On top of a cleaning robot's front cover, a small recorder camera needs a housing that aims it at the floor ahead.

- Datum: a 10 mm cable hole in the cover's flat top, which slopes down toward the front by 18 degrees.
- The top's rounded front edge lies 54 mm ahead of the hole; a seam lies 52 mm behind it.
- The camera looks forward, 30 degrees below the horizon. It snaps into a 16 mm hole in a wall 3 mm thick, has a face of 22 mm and reaches 18 mm behind the wall, plus its cable.
- Its centre stands 28 mm above the cover's face, 56 mm ahead of the hole.
- The cover must not be pierced again.
- Splashes, and wiping with detergent.
- 300 a year.

The housing is a closed hood with a thin, even wall and a snap-in seat, which suits injection moulding in ABS. The wall is 3 mm throughout, as the camera's barbs ask. The hood is glued to the cover, so it needs no screws.

The cover already slopes by 18 degrees, so the camera's face leans a further 12 degrees forward over its seat. Pulled square to the seat, that face would be an undercut. The mould therefore opens along a line that leans 14 degrees, which leaves the face 2 degrees of draft. The sides, 58 mm apart, have 2 degrees as well.

Behind the camera the back falls to the cover in four facets, which leaves room for body and cable. The 16 mm hole is drilled afterwards, as it would need a slide in the mould.

The model, in CadQuery:

```python
"""Camera fin."""

from math import cos, radians, sin
import cadquery as cq


def toward(azimuth, elevation=0):
    """Unit vector: azimuth from +x toward +y, elevation toward +z."""
    a, e = radians(azimuth), radians(elevation)
    return cq.Vector(cos(a) * cos(e), sin(a) * cos(e), sin(e))


def shaved(body, facets, inset=0.0):
    """What is left of body behind the facets (point, outward normal), each moved in by inset."""
    for point, normal in facets:
        normal = cq.Vector(normal).normalized()
        plane = cq.Plane(cq.Vector(point) - normal * inset, normal=normal)
        body = body.cut(cq.Workplane(plane).rect(1000, 1000).extrude(1000))
    return body


def both_sides(facets):
    flip = lambda v: cq.Vector(-v.x, v.y, v.z)
    return [*facets, *[(flip(cq.Vector(point)), flip(cq.Vector(normal))) for point, normal in facets]]


def facetted(facets, radius, inset=0.0):
    """A convex body behind its facets, all edges rounded."""
    core = shaved(cq.Workplane("XY").box(400, 400, 400), facets, radius)
    return core.solids().shell(radius - inset).union(core)


DOWN = (0, 0, -1)

MOULDED_WALL = 3
FIN_LEAN = -14  # the fin is drawn along its pull
FIN_EYE = cq.Plane((0, -56, 28), normal=toward(-90, -12))


def fin_form(inset=0):
    sides = both_sides([((29, 0, 0), cq.Vector(1, 0, 0) + toward(90, 104) * 0.035)])
    back = [((0, -62, 56), toward(90, 76)), ((0, -24, 46), toward(90, 64)), ((0, 10, 29), toward(90, 54)), ((0, 44, 0), toward(90, 20))]
    return facetted([(FIN_EYE.origin, FIN_EYE.zDir), *back, *sides, ((0, 0, -15), DOWN)], 4, inset)


fin = (
    fin_form()
    .intersect(cq.Workplane("XY").box(400, 400, 400, centered=(True, True, False)))
    .cut(fin_form(MOULDED_WALL))
    .cut(cq.Workplane(FIN_EYE).circle(16 / 2).extrude(-5))
    .rotate((0, 0, 0), (1, 0, 0), FIN_LEAN)
)

result = fin
```
